Between the palm of a robot hand and each finger's base hinge, a recess lies open between two hinge lugs. This part fills its floor and carries the palm on toward the hinge, set back 2 mm from the palm's surface. It sits on a flat face of the finger's root. Measured along the finger from the root's swing axis, that face has a 2 mm slotted spring pin standing 3 mm proud at 19 mm, and M2 threads at 23.8 mm, 3.6 mm to each side.

The lugs' inner faces are 8 mm apart up to 21.5 mm, and 11.6 mm apart beyond, with 1.3 mm radii in the corners of this step. The palm plate lies 2 to 5 mm in front of the face and ends in a lobe 7.6 mm wide at 10.3 mm, slightly tapered and with corners of 1.5 mm radius, past which the root swings 21.5° each way. The finger's cross bar sweeps by, 11 mm from the hinge axis, which lies at 19 mm and 4 mm in front of the face. It sees only knocks from gripped things. Forty a year.

The threads lie beyond the lugs' narrow part, so the piece becomes a T: a tongue between the lugs and a bar across its end for the screws.

The tongue is 3 mm thick, level with the end of the pin. It starts at 11 mm, which clears the palm's lobe by 0.7 mm at rest and by about 0.3 mm at the closest point of the swing. There it's as wide as the lobe, 7.6 mm, and narrows to a round tip of 2.6 mm radius. The bar is 11.2 mm wide, which leaves 0.2 mm at each side. It's only 1.2 mm thick, so the 2 mm high screw heads stand just 0.2 mm above the tongue and stay well inside the cross bar's sweep.

The pin places the tongue together with the screws. I mill it from 7075 aluminium: step, outline and holes from the front, then the back is faced. Anodising protects the surface that gripped things rub on.

The part in build123d (millimetres):

```python
"""Root tongue. Carries on the palm's lobe to a round tip; the bar that it is screwed on by is set back."""

import math
from build123d import *

LOBE_HALF = 3.8
GAP = 0.2
J2 = (1, 19)
NOSE_LOW = 11.2
NOSE_TOP = 26.2
LUG_STEP, STEP_R = (5.8, 21.5), 1.3  # x and y: the lugs give way to the tongue's bar
TONGUE_T, TONGUE_BAR_T, TONGUE_TIP, TONGUE_SCREWS = 3, 1.2, 2.6, [(-3.6, 23.8), (3.6, 23.8)]
CLEAR = {1.6: 1.8, 2: 2.2, 2.5: 2.7, 3: 3.4, 5: 5.5}
Z = Vector(0, 0, 1)


def belt(*wheels):
    """The face inside a belt laid anticlockwise round circles (x, y, r); r < 0 is a hollow, no r a corner."""
    wheels = [(Vector(w[0], w[1]), w[2] if len(w) > 2 else 0) for w in wheels]
    normals = []
    for (a, ra), (b, rb) in zip(wheels, wheels[1:] + wheels[:1]):
        normals.append((b - a).normalized().rotate(Axis.Z, -math.degrees(math.acos((ra - rb) / (b - a).length))))
    edges = []
    for k, (centre, r) in enumerate(wheels):
        before, after, (ahead, r_ahead) = normals[k - 1], normals[k], wheels[(k + 1) % len(wheels)]
        if r and (before - after).length > 1e-6:
            edges.append(Edge.make_tangent_arc(centre + before * r, before.rotate(Axis.Z, 90), centre + after * r))
        if (ahead + after * r_ahead - centre - after * r).length > 1e-6:
            edges.append(Edge.make_line(centre + after * r, ahead + after * r_ahead))
    return Face(Wire(edges))


def outline(*corners):
    """A polygon of corners (x, y), each rounded if it has a third number."""
    if sum(a[0] * b[1] - a[1] * b[0] for a, b in zip(corners, corners[1:] + corners[:1])) < 0:
        corners = corners[::-1]
    wheels = []
    for k, corner in enumerate(corners):
        here, r = Vector(*corner[:2]), corner[2] if len(corner) > 2 else 0
        back, on = ((Vector(*corners[i % len(corners)][:2]) - here).normalized() for i in (k - 1, k + 1))
        centre = here + (back + on).normalized() * (r / math.sin(math.radians(back.get_angle(on)) / 2)) if r else here
        wheels.append((centre.X, centre.Y, math.copysign(r, on.cross(back).Z)))
    return belt(*wheels)


def both_sides(*right):
    """The corners of a symmetric outline, from those of its right half."""
    return (*right, *((-c[0], *c[1:]) for c in reversed(right)))


def upward(sketch, z0, z1, mode=Mode.ADD):
    """Extrudes a plan (x, y) from z0 to z1."""
    extrude(Plane.XY.offset(z0) * sketch, z1 - z0, dir=Z, mode=mode)


def mouths(points, out):
    """Places on a face that looks along `out`."""
    return Locations(*(Plane(origin=p, z_dir=out) for p in points))


def bore(points, out, d, depth):
    with mouths(points, out):
        Cylinder(d / 2, depth, align=(Align.CENTER, Align.CENTER, Align.MAX), mode=Mode.SUBTRACT)


foot, end, bar = NOSE_LOW - GAP, LUG_STEP[0] - GAP, LUG_STEP[1] + GAP
with BuildPart() as part:
    upward(outline(*both_sides((TONGUE_TIP - GAP, foot), (TONGUE_TIP - GAP, bar, STEP_R), (end, bar, STEP_R), (end, NOSE_TOP, STEP_R))), 0, TONGUE_BAR_T)
    upward(belt((-LOBE_HALF, foot), (LOBE_HALF, foot), (0, J2[1] + 0.8, TONGUE_TIP)), 0, TONGUE_T)
    bore([(x, y, TONGUE_T) for x, y in TONGUE_SCREWS], Z, CLEAR[2], TONGUE_T)
    bore([(0, J2[1], TONGUE_T)], Z, 2, TONGUE_T)

result = part.part
```
